A steel cabinet's inset door is held shut by a quarter-turn lock, and this piece on the lock's spindle hooks behind the door frame and draws the door onto its foam gasket. The spindle ends in an 11 mm round shoulder, then a 7.5 mm square 2.8 mm long, tapped M5. With the door home, the back of the frame is level with that shoulder and runs from 21 to 46 mm to the right of the spindle's axis, seen from outside; before locking, the gasket holds the door up to 2.5 mm further out. The piece points down when unlocked, when nothing may reach the frame's edge at 21 mm, and turns 90° to point at the frame. A hand applies about 1 N m, indoors, and 1,200 are needed a year.

The door may stand 2.5 mm out when the turn begins, so a flat arm would strike the frame's edge. I bend a wing back by 18° along the leading edge. Its tip lies about 4 mm behind the flat, passes behind the frame first and pulls the door in as it turns.

The arm reaches 38 mm from the axis, 17 mm past the frame's edge. Unlocked, the wing points at the frame but ends 17 mm from the axis, so the door swings free. It starts 13 mm out, so the bend stays clear of the 12 mm radius hub.

The hole is 7.7 mm square. At 3 mm the sheet stands 0.2 mm proud of the spindle's square, so the screw clamps the cam and not the spindle's end. Bending is about 1 N m / tan 18° = 3.1 N m; on the 16.3 × 3 mm left beside the hole that is 126 MPa, well within S355. It is laser cut, folded once and zinc plated.

The model, in CadQuery:

```python
"""Lock cam. The wing on its leading edge passes behind the frame first, and draws the door onto the gasket."""

import math

import cadquery as cq

THICK = 3  # sheet
SPINDLE_SQUARE = 7.5
CAM_W = 24
CAM_REACH = 38
WING_X, WING_Y, WING_L, WING_ANGLE = 13, 3.5, 12.5, 18  # the cam's lead-in: where it begins, its length and slope


def bend(radius, angle, along=0):
    """A point (y, z) of the wing's section: round the bend, then along the slope."""
    a = math.radians(angle)
    return (
        WING_Y + radius * math.sin(a) + along * math.cos(a),
        -2 * THICK + radius * math.cos(a) - along * math.sin(a),
    )


cam = (
    cq.Workplane("XY", origin=(0, -CAM_W / 2, -THICK))
    .box(CAM_REACH, CAM_W / 2 + WING_Y, THICK, centered=False)
    .edges("|Z and >X and <Y")
    .fillet(THICK)
    .union(cq.Workplane("XY").circle(CAM_W / 2).extrude(-THICK))
    .cut(cq.Workplane("XY").rect(SPINDLE_SQUARE + 0.2, SPINDLE_SQUARE + 0.2).extrude(-THICK))
)

wing = (
    cq.Workplane("YZ", origin=(WING_X, 0, 0))
    .moveTo(*bend(2 * THICK, 0))
    .threePointArc(bend(2 * THICK, WING_ANGLE / 2), bend(2 * THICK, WING_ANGLE))
    .lineTo(*bend(2 * THICK, WING_ANGLE, WING_L))
    .lineTo(*bend(THICK, WING_ANGLE, WING_L))
    .lineTo(*bend(THICK, WING_ANGLE))
    .threePointArc(bend(THICK, WING_ANGLE / 2), bend(THICK, 0))
    .close()
    .extrude(CAM_REACH - WING_X)
    .faces(">Y")
    .edges("not |X")
    .fillet(THICK / 2)
)

result = cam.union(wing)
```
